Each locker door turns on two hinges, and this is the half that moves with the door. 1,800 a year.

Datum is the hinge pin with the door shut: x toward the door's free edge, y outward. The 5 mm pin runs in a polymer bush of 6 mm outside diameter with a 0.5 mm flange. Two fixed leaves leave 13.4 mm along the pin. The door's inner panel starts at x 31.6; its outward face is at y 12.1, and M4 screws come through it at x 51.6 and 171.6. The outer skin's inside is flat at y 26.1, and rounds the corner at R30.5 about x 27.6, y -4.4. At the hinge pin the skin's edge has a notch 28 mm high, which lets the knuckle through.

The door must stop at 105° against a fixed 5 mm pin at x 25, y 8. Someone may then lean on the free edge with 100 N, 414 mm from the hinge; two hinges share it.

Leaning on the open door puts 100 N x 414 mm / 2 = 20.7 N m on each leaf. The stop pin is 26 mm from the hinge pin, so it is pushed with about 790 N. That asks for solid steel rather than folded sheet.

The whole shape lies in one plane, so it is laser-cut from 12 mm S355 plate, which leaves 0.7 mm to each fixed leaf. The arm curves round inside the door's corner, 1 mm clear of the skin. A tail beside the knuckle swings onto the stop pin at 105° and cups it in a round seat.

The foot lies on the inner panel. It is 9 mm thick at the first screw, where the 4 mm hole leaves 108 mm³ for 18 N m and the stress is about 170 N/mm². It tapers to 5 mm past the second screw, as the moment fades. The door's panel presses on the foot at the far screw and pulls on the near one. The 120 mm between them keeps the push to about 150 N and the pull to about 100 N.

The bush's bore is reamed and the two foot holes are tapped.

The model, in CadQuery:

```python
"""Door leaf, as it lies with the door shut. Origin on the pin; y points into the robot, opposite to the brief's y. Its foot lies in the door, and its tail meets the stop pin when the door is wide open."""

import math

import cadquery as cq

HALF_W = 290
CORNER_R, CORNER_TURN, STRAIGHT = 32, 70, 388   # the doors and the back skin wrap round the corners
SHEET = 1.5
DOOR_T = 17
KNUCKLE_R = 4.5
HINGE_ALONG = 5.3
DOOR_OPEN = 105
CORNER = cq.Location((-STRAIGHT, CORNER_R - HALF_W, 0), (0, 0, 1), 180 - CORNER_TURN)       # x along the strip beside the seam, y outward
HINGE = CORNER * cq.Location((HINGE_ALONG, CORNER_R - KNUCKLE_R, 0))
HINGE_X, HINGE_Y, _ = HINGE.toTuple()[0]
DOOR_BACK = DOOR_T - HALF_W
LEAF_H = 12
LEAF_T = 9
LEAF_TIP = 5
PIN_D = 5
BUSH_D = 6
TAIL, STOP_PIN, DOOR_LEAF_SCREWS = 29, (25, -8), (-364, -244)

centre = (-STRAIGHT - HINGE_X, CORNER_R - HALF_W - HINGE_Y)
foot, seat = DOOR_BACK - SHEET - HINGE_Y, STOP_PIN[1] + 1.5
near, far = (x - HINGE_X for x in DOOR_LEAF_SCREWS)
root = (0, -11)
swing = math.radians(DOOR_OPEN)
root_open = (-root[1] * math.sin(swing), root[1] * math.cos(swing))

arm = (
    cq.Workplane("XY")
    .polyline([(-5, 0), (-5, foot - LEAF_T), (near, foot - LEAF_T), (near, foot), (19, foot), (13, -7), root_open, (0, 0)])
    .close()
    .extrude(LEAF_H / 2, both=True)
    .intersect(cq.Workplane("XY").moveTo(*centre).circle(CORNER_R - SHEET - 1).extrude(LEAF_H / 2, both=True))
)
tail = (
    cq.Workplane("XY")
    .polyline([root, (STOP_PIN[0] - 4, seat), (TAIL, seat), (TAIL, 0), (0, 1)])
    .close()
    .extrude(LEAF_H / 2, both=True)
    .cut(cq.Workplane("XY").moveTo(*STOP_PIN).circle(PIN_D / 2).extrude(LEAF_H, both=True))
    .rotate((0, 0, 0), (0, 0, 1), DOOR_OPEN)
)
blade = (
    cq.Workplane("XY")
    .polyline([(20, foot), (20, foot - LEAF_T), (near, foot - LEAF_T), (far + 8, foot - LEAF_TIP), (far + 8, foot)])
    .close()
    .extrude(LEAF_H / 2, both=True)
)
knuckle = cq.Workplane("XY").circle(KNUCKLE_R).extrude(LEAF_H / 2, both=True)
bush = cq.Workplane("XY").circle(BUSH_D / 2).extrude(LEAF_H, both=True)
screws = (
    cq.Workplane("XZ", origin=(0, foot, 0))
    .pushPoints([(near, 0), (far, 0)])
    .circle(4 / 2)
    .extrude(LEAF_T + 1, both=True)
)
leaf = arm.union(tail).union(blade).union(knuckle).cut(bush).cut(screws)

result = leaf
```
